This closes the back of a hollow prosthetic palm, and comes off whenever cords are changed. Positions are x from the wrist stud's axis, toward the little finger, and height above the wrist's seating face.

The opening runs 0.3 mm outside the corners (-9, 13), (15, 13), (32, 47), (32, 79), (-33.5, 79), (-33.5, 45) and (-9, 38), rounded by 5 mm. A 2 mm ledge lies 2.7 mm under the skin. M3 threads wait square to the skin at (3, 18) and (-2.5, 80.5), the upper one in a round recess of 5.3 mm radius. The outside must carry on the palm's curved back, which is nylon printed from powder.

Inside, a sliding carriage needs guiding by two 4 mm pins, 19 mm apart, over 22 mm of travel. Their ends stand 8 mm behind the carriage's middle plane, and parts sweep the first 5.2 mm. That plane passes 11.8 mm behind the stud's axis at (-9.7, 52.4), the middle of the pins' run. The run leans 11° toward the back and 4.5° toward the index. Side load here: up to 45 N. Rain, sweat and drops are usual.

The cover is a piece of the palm's own skin, so it is printed in the same PA12 and the same way up; both then shrink alike and the seam stays even.

It is 2.7 mm thick, flush on the ledge. A countersink for an M3 head takes 1.75 mm of that and leaves almost 1 mm under it. The upper screw lies outside the opening's outline, so a round tab of 5 mm radius reaches out to it.

The carriage's guide is part of the cover. A rail grows from the inside of the skin, with a groove 4.6 mm wide for the 4 mm pins. It starts 5.4 mm from the carriage's middle plane, clear of the moving parts, and is 3 mm deep, 0.4 mm more than the pins' ends need. It is 47 mm long: 22 mm of travel, 19 mm between pins, one pin's width and 1 mm spare at each end. Walls of 2.2 mm carry the 45 N. The rail is trimmed to pass through the opening, so at its lower end only the wall toward the little finger is left.

The part in build123d (millimetres):

```python
"""Back cover. x and y run from the wrist stud's axis, y toward the back of the hand; z runs up from the stud's free end, 25 below the wrist's seating face."""

from collections import namedtuple
from functools import cache
from math import cos, radians, sin
from build123d import *

FROM_BACK = Rot(-90, 0, 0)
GAP = 0.3  # round a printed part in its slot or pocket
PAST = 25  # how far a cut runs on, to be clear of the piece
SIDE_GAP = 0.2
GUIDE_D = 4
STUD_L = 25
SCREW_HOLE_D = 3.4
SCREW_SINK_D = 6.9
BOSS_D = 9
DRIVE_Y, DRIVE_Z, DRIVE_LEAN = 2, 27, 11
RAIL_X, RAIL_SKEW = -5.7, 4.5
NODE_STROKE = 22
NODE_LOW = 31
NODE_PIN_UP = 19
Bar = namedtuple("Bar", "ends hub_r pin")
SMALL_BAR = Bar(ends=(-8.5, 17), hub_r=4.2, pin=6)
CHEEK_T = 2
RUNNER_OUT = 3
RAIL_WALL = 2.2
RAIL_SPARE = 1
NODE_UP = NODE_LOW + NODE_STROKE
BAR_T = SMALL_BAR.pin + 2 * (SIDE_GAP + CHEEK_T)
FLANGE_H = 2.3
CUFF_Z = STUD_L + FLANGE_H
HEEL_Z = 52
RING_Z = 116
CUFF_R, CUFF_ANGLES = 24.5, (-90, -66, -42, -17, 8, 35, 62, 90, 118, 147, 177, 205, 229, 250)
WRIST = [(0.5, -19.5), (12, -18), (22, -14), (29.5, -5.5), (31.5, 6), (24.5, 15), (12.5, 21.5),
         (-1, 24), (-15, 21.5), (-26.5, 12.5), (-31.5, -1), (-27, -12), (-18.5, -16.5), (-9.5, -19)]
HEEL = [(0, -12.5), (14, -12.5), (27, -12), (37, -6), (39, 5), (31, 15), (16, 22),
        (-1, 24), (-18, 22), (-33, 14), (-40.5, 0.5), (-35, -11.5), (-24, -15.5), (-12, -14)]
WAIST = [(0, -1), (14, 0), (27.5, 0), (37.5, 6.5), (40, 15.5), (32.5, 24), (17.5, 28.5),
         (-0.5, 29.5), (-18.5, 28), (-34, 21.5), (-40.5, 9), (-36, -3), (-26.5, -7.5), (-13.5, -4)]
RING = [(0, 14.5), (13.5, 14.7), (26, 14.2), (34.3, 17), (37.5, 24), (33.5, 31.5), (18.5, 34),
        (0, 34.5), (-18.5, 33.5), (-36.3, 31), (-41.3, 22.5), (-36.5, 14.7), (-26.5, 13.8), (-13.5, 13.7)]
COVER = [(-9, 38), (15, 38), (32, 72), (32, 104), (-33.5, 104), (-33.5, 70), (-9, 63)]
COVER_SCREWS = [(3, 43), (-2.5, 105.5)]
COVER_T = 2.7
COVER_CORNER = 5
COVER_TAB_R = 5
LEDGE_W = 2


def polar(r, angle):
    return (r * cos(radians(angle)), r * sin(radians(angle)))


def loop(points, z):
    """A smooth closed section through points, at height z."""
    return Face(Wire([Edge.make_spline([(x, y, z) for x, y in points], periodic=True, parameters=list(range(len(points) + 1)))]))


def inset(points, wall):
    """The points of a section, moved inward by a wall."""
    ring = [Vector(p) for p in points]
    inward = [(ring[(k + 1) % len(ring)] - ring[k - 1]).normalized().rotate(Axis.Z, 90) for k in range(len(ring))]
    return [tuple(p + way * wall)[:2] for p, way in zip(ring, inward)]


DRIVE = Pos(0, DRIVE_Y, DRIVE_Z) * Rot(-DRIVE_LEAN, 0, 0)
RAIL = DRIVE * Pos(RAIL_X, 0, 0) * Rot(0, -RAIL_SKEW, 0)


@cache
def palm_body(wall=0.0):
    """Wrist and palm as two lofts that meet at the heel; with a wall, the room inside them."""
    cuff, wrist, heel, waist, ring = (inset(s, wall) for s in ([polar(CUFF_R, a) for a in CUFF_ANGLES], WRIST, HEEL, WAIST, RING))
    with BuildPart() as body:
        loft([loop(cuff, CUFF_Z), loop(wrist, (CUFF_Z + HEEL_Z) / 2), loop(heel, HEEL_Z)])
        loft([loop(heel, HEEL_Z), loop(waist, (HEEL_Z + RING_Z) / 2), loop(ring, RING_Z)])
    return body.part


@cache
def on_skin(x, z, side):
    """A place on the palm's face (side -1) or back (side 1); its z points out of the skin."""
    spot, normal = palm_body().find_intersection_points(Axis((x, side * 2 * PAST, z), (0, -side, 0)))[0]
    return Location(Plane(spot, z_dir=normal))


def cover_screws():
    return [on_skin(x, z, 1) for x, z in COVER_SCREWS]


def cover_outline(grow):
    """The cover seen from the back, drawn through to the carriage's middle plane."""
    with BuildPart() as prism:
        with BuildSketch(Plane.XZ) as plan:
            Polygon(*COVER, align=None)
            fillet(plan.vertices(), COVER_CORNER)
            with Locations(COVER_SCREWS[1]):
                Circle(COVER_TAB_R)
            offset(amount=grow)
        extrude(amount=-2 * PAST)
        split(bisect_by=Plane(DRIVE * FROM_BACK))
    return prism.part


def groove(side, grow=0.0):
    """The groove in which the pins of the carriage (the node) run, in the palm's front (side -1) or in the cover (1); grown, its rail."""
    with BuildPart() as way:
        with BuildSketch(Plane.XZ.offset(-side * (BAR_T / 2 + SIDE_GAP))):
            with Locations((0, (NODE_LOW + NODE_UP + NODE_PIN_UP) / 2)):
                SlotOverall(NODE_STROKE + NODE_PIN_UP + GUIDE_D + 2 * (RAIL_SPARE + grow), GUIDE_D + 2 * (GAP + grow), rotation=90)
        extrude(amount=-side * (RUNNER_OUT + (PAST if grow and side > 0 else grow)))
    return RAIL * way.part


with BuildPart() as rail:  # it passes through the opening, so at its lower end it has only the wall toward the little finger
    add(groove(1, RAIL_WALL))
    add(cover_outline(-LEDGE_W - GAP), mode=Mode.INTERSECT)
    add(groove(1), mode=Mode.SUBTRACT)
with BuildPart() as hollow:
    add(palm_body(COVER_T))
    add(rail.part, mode=Mode.SUBTRACT)
with BuildPart() as cover:
    add(cover_outline(0))
    add(palm_body(), mode=Mode.INTERSECT)
    add(hollow.part, mode=Mode.SUBTRACT)
    with Locations(*cover_screws()):
        CounterSinkHole(SCREW_HOLE_D / 2, SCREW_SINK_D / 2, BOSS_D / 2, 90)

result = cover.part
```
